Two toothed belts run along the outside of a welding robot's forearm, one on each side. One cover shape must close both sides: 600 a year. Measure from the wrist axis, on the flat joint face; x runs toward the wrist, heights outward.

The joint face is a long oval: two half circles of 72 mm radius, centred at x 0 and −413. M4 threads lie at (−293, ±65.5), (−118, ±65.5) and (65.5, 0). The belt room inside it is 57 to 59 mm to each side of the centre line.

Keep clear of the pulleys, 28 mm in radius at x 0 and at −365 or −220, whose end screws rise to 36 mm. A motor plate, ±42 by ±52, rises to 14 mm with its screws, and a bar beside it to 15.

The arm works in tight corners, so stay below 50 mm. It bumps into things and gets spattered.

Bumps and spatter want metal, and 600 a year of a plain dish suit a sand casting in A356, moulded on its open side. One pattern serves both sides, because the shape is symmetrical about its long axis.

The cover follows the joint face, 557 × 144 mm, and is 42 mm high. A 4 mm roof leaves 38 mm inside, 2 mm over the highest end screw. From 12 mm up, the sides slope in to a half width of 60 mm, so the arm slides past an obstacle instead of catching on it.

The five screws sit in notches whose floor is 12 mm above the joint, which keeps them short. The notches decide the side walls: these are thicker than the roof, so about 3 mm remains behind each notch.

The screw positions leave the rear 190 mm without a screw. The closed 12 mm rim must keep that end flat on its sealing film.

CAD program (OpenSCAD, mm):

```openscad
// Forearm cover. z = 0 is the joint face; x is measured from a point 865 mm behind the wrist axis.

$fn = 180;
eps = 0.01;

FOREARM_L = 865;  // x of the wrist axis
STOCK = 3;  // on the machined faces of castings
DRAFT = 1.5;
CLEAR_M4 = 4.5;

BODY_X = 452;
BODY_R = 72;
LEDGE_R = 59;
COVER_SCREWS = [
    for (x = [572, 747], side = [-1, 1]) [x, side * 65.5],
    [FOREARM_L + 65.5, 0]
];
COVER_H = 42;
COVER_TOP_R = 60;
COVER_WALL = 4;
COVER_SEAT = 12;
COVER_FILLET = 7;
CAVITY_TAPER = 11;
CAVITY_FILLET = 4;
NOTCH_W = 9;
NOTCH_L = 14;

// Arc that rounds the top corner (r, z) of a side leaning inwards by taper.
function top_fillet(r, z, fillet, taper, steps = 24) =
    let (cx = r - fillet / tan((90 + taper) / 2), cz = z - fillet)
    [for (i = [0:steps])
        let (a = taper + (90 - taper) * i / steps)
        [cx + fillet * cos(a), cz + fillet * sin(a)]];

// A half profile turned round both ends of the forearm and joined.
module stadium(profile) {
    hull()
        for (x = [BODY_X, FOREARM_L])
            translate([x, 0, 0])
                rotate_extrude()
                    polygon(profile);
}

// A slot that runs out from a screw's place.
module notch(spot, angle, width, length, height) {
    translate([spot[0], spot[1], 0])
        rotate([0, 0, angle])
            hull()
                for (u = [0, length - width])
                    translate([u, 0, 0])
                        cylinder(d = width, h = height);
}

module cover_outside() {
    joint_r = BODY_R + 0.2 - STOCK * tan(DRAFT);
    seat_r = BODY_R + 0.2 - (COVER_SEAT + STOCK) * tan(DRAFT);
    top_r = seat_r - (BODY_R - COVER_TOP_R);
    taper = atan((BODY_R - COVER_TOP_R) / (COVER_H - COVER_SEAT));

    stadium(concat(
        [[0, 0], [joint_r, 0], [seat_r, COVER_SEAT]],
        top_fillet(top_r, COVER_H, COVER_FILLET, taper),
        [[0, COVER_H]]
    ));
}

module cover_cavity() {
    ceiling = COVER_H - COVER_WALL;
    bottom_r = LEDGE_R + 2;
    top_r = bottom_r - (ceiling + STOCK) * tan(CAVITY_TAPER);

    stadium(concat(
        [[0, -STOCK], [bottom_r, -STOCK]],
        top_fillet(top_r, ceiling, CAVITY_FILLET, CAVITY_TAPER),
        [[0, ceiling]]
    ));
}

difference() {
    cover_outside();
    cover_cavity();

    // screw holes
    for (spot = COVER_SCREWS)
        translate([spot[0], spot[1], -eps])
            cylinder(d = CLEAR_M4, h = COVER_SEAT + 1 + eps);

    // screw notches
    translate([0, 0, COVER_SEAT])
        for (spot = COVER_SCREWS)
            notch(spot, 90 * sign(spot[1]), NOTCH_W, NOTCH_L + NOTCH_W / 2, COVER_H - COVER_SEAT + eps);
}
```
